Twelve ailerons a year are needed for a speed glider, one pattern for both wings, each filling a 639 mm long cut-out at the wing's trailing edge. Taking the hinge axis as x = 0 and the wing's chord as z = 0, the axis is at z = 4.5, the wing's faces there are at z = 4.7 and −1.9, and the trailing edge is 24 mm back; the hinge is a fabric strip, 10 mm wide and 0.3 mm thick, glued flush across the gap on top, and the wing's lower skin stops 3 mm ahead of the axis, with a cove behind it 6.2 mm deep. A horn plate 1.5 mm thick is glued in from below at mid-length, from x = 2.5 to 13.5, and turns the aileron 35 degrees up and 12 down against 0.28 N m; keep it light, because it has no balance weight.

Filled solid, this wedge would weigh about 55 g, all of it behind the hinge. Powder-printed PA12 lets it be hollow, with 0.76 mm skins and only the last 6.5 mm solid, down to a 0.8 mm edge.

The middle 5.5 mm stays solid to hold the horn, whose slot is 0.1 mm wider than the plate for glue. That splits the inside into two cells, each open at its outer end. Eight 4 mm holes in the lower skin let the powder be blown out and are then taped over.

The strip's half lies in a shallow recess on top, so the surface stays smooth. Below, a curved lip of 6.1 mm radius round the hinge axis reaches 4.4 mm ahead, past the edge of the wing's skin, and covers the slot at neutral.

At 638 mm it leaves 0.5 mm free at each end. It is symmetrical about its middle, so one pattern fits both sides. It is drawn tilted by 25 degrees to fit slantwise in our machine.

The model, in CadQuery:

```python
"""Aileron."""

import math
import cadquery as cq

GLUE = 0.1
SKIN, RIB, EDGE = 0.76, 0.8, 0.8  # skin, rib and trailing edge of the flying surfaces
WING_LE = 257
ROOT_CHORD = 184.3
WING_SWEEP = 2.36  # forward sweep of the trailing edge; the leading edge is straight
WING_THICK, WING_CAMBER = 0.11, 0.02  # NACA 2411
AILERON_Y, AILERON_LENGTH, AILERON_CHORD = 373.5, 638, 24
AILERON_SLANT = 25  # it is longer than the printer's room, and lies slantwise in the powder
AILERON_GAP = 0.9
AILERON_AXIS_Z, STRIP_SLOPE = 4.5, 9.5  # above the chord; fall of the upper skin at the hinge
STRIP_THICK = 0.3
AILERON_STRIP = 10
SEAL_RADIUS = 6.1
SEAL_ANGLE = 46
ESCAPE_D, ESCAPE_U, ESCAPES = 4, 6, (6, 84, 162, 240)  # powder leaves by holes in the lower skin, each side of the horn; taped over
HORN_THICK, HORN_ROOT = 1.5, (2.5, 13.5)


def tan(degrees):
    return math.tan(math.radians(degrees))


def block(x0, x1, y0, y1, z0, z1):
    return cq.Workplane("XY").box(x1 - x0, y1 - y0, z1 - z0, centered=False).translate((x0, y0, z0))


def foil_z(s, chord, thick, camber, side):
    """Height of the upper (1) or lower (-1) face of a NACA four-digit section, s behind its nose."""
    f = min(max(s / chord, 0), 1)
    mean = camber * (f * (0.8 - f) / 0.16 if f < 0.4 else (0.2 + f * (0.8 - f)) / 0.36)
    half = 5 * thick * (0.2969 * math.sqrt(f) - 0.126 * f - 0.3516 * f**2 + 0.2843 * f**3 - 0.1036 * f**4)
    return chord * mean + side * (half + EDGE * f / 2)


def chord_at(y):
    return ROOT_CHORD - abs(y) * tan(WING_SWEEP)


def wing_z(x, y, side):
    """Height of the wing's skin above its chord."""
    return foil_z(x - WING_LE, chord_at(y), WING_THICK * chord_at(y), WING_CAMBER, side)


AILERON_X = WING_LE + chord_at(AILERON_Y) - AILERON_CHORD


def hinge_recess(half):
    return (
        block(-AILERON_STRIP / 2 - 0.2, AILERON_STRIP / 2 + 0.2, -half, half, -STRIP_THICK / 2 - 0.02, 2)
        .rotate((0, 0, 0), (0, 1, 0), STRIP_SLOPE)
        .translate((0, 0, AILERON_AXIS_Z))
    )


def under_recess(u):
    return AILERON_AXIS_Z - STRIP_THICK / 2 - RIB - u * tan(STRIP_SLOPE)


def seal_point(radius, angle):
    a = math.radians(angle)
    return radius * math.cos(a), AILERON_AXIS_Z + radius * math.sin(a)


nose = AILERON_GAP / 2
top, bottom = (lambda u, s=s: s * EDGE / 2 + (wing_z(AILERON_X, AILERON_Y, s) - s * EDGE / 2) * (1 - u / AILERON_CHORD) for s in (1, -1))
wall, root, thin = nose + RIB, AILERON_STRIP / 2 + 1.1, AILERON_CHORD - 6.5
cell = (
    cq.Workplane("XZ")
    .polyline([(wall, bottom(wall) + SKIN), (thin, bottom(thin) + SKIN), (thin, top(thin) - SKIN - 0.02), (root, top(root) - SKIN - 0.02),
               (root, under_recess(root)), (wall, under_recess(wall))])
    .close()
    .extrude(AILERON_LENGTH, both=True)
    .cut(cq.Workplane("XY").box(2 * AILERON_CHORD, HORN_THICK + 4, 20))  # solid round the horn
)

# gap seal
start, end = 270 - SEAL_ANGLE, 280
middle = (start + end) / 2
inner = SEAL_RADIUS - RIB
seal = (
    cq.Workplane("XZ")
    .moveTo(*seal_point(SEAL_RADIUS, start))
    .threePointArc(seal_point(SEAL_RADIUS, middle), seal_point(SEAL_RADIUS, end))
    .lineTo(*seal_point(inner, end))
    .threePointArc(seal_point(inner, middle), seal_point(inner, start))
    .close()
    .extrude(AILERON_LENGTH / 2, both=True)
)

escapes = (
    cq.Workplane("XY", origin=(0, 0, bottom(ESCAPE_U)))
    .pushPoints([(ESCAPE_U, s * y) for y in ESCAPES for s in (1, -1)])
    .circle(ESCAPE_D / 2)
    .extrude(1.5, both=True)
)

aileron = (
    cq.Workplane("XZ")
    .polyline([(nose, bottom(nose)), (AILERON_CHORD, -EDGE / 2), (AILERON_CHORD, EDGE / 2), (nose, top(nose))])
    .close()
    .extrude(AILERON_LENGTH / 2, both=True)
    .union(seal)
    .cut(cell)
    .cut(hinge_recess(AILERON_LENGTH))
    .cut(escapes)
    .cut(block(HORN_ROOT[0] - GLUE, HORN_ROOT[1] + GLUE, -HORN_THICK / 2 - GLUE / 2, HORN_THICK / 2 + GLUE / 2, -5, 1.2))
)

result = aileron.rotate((0, 0, 0), (1, 0, 0), AILERON_SLANT)
```
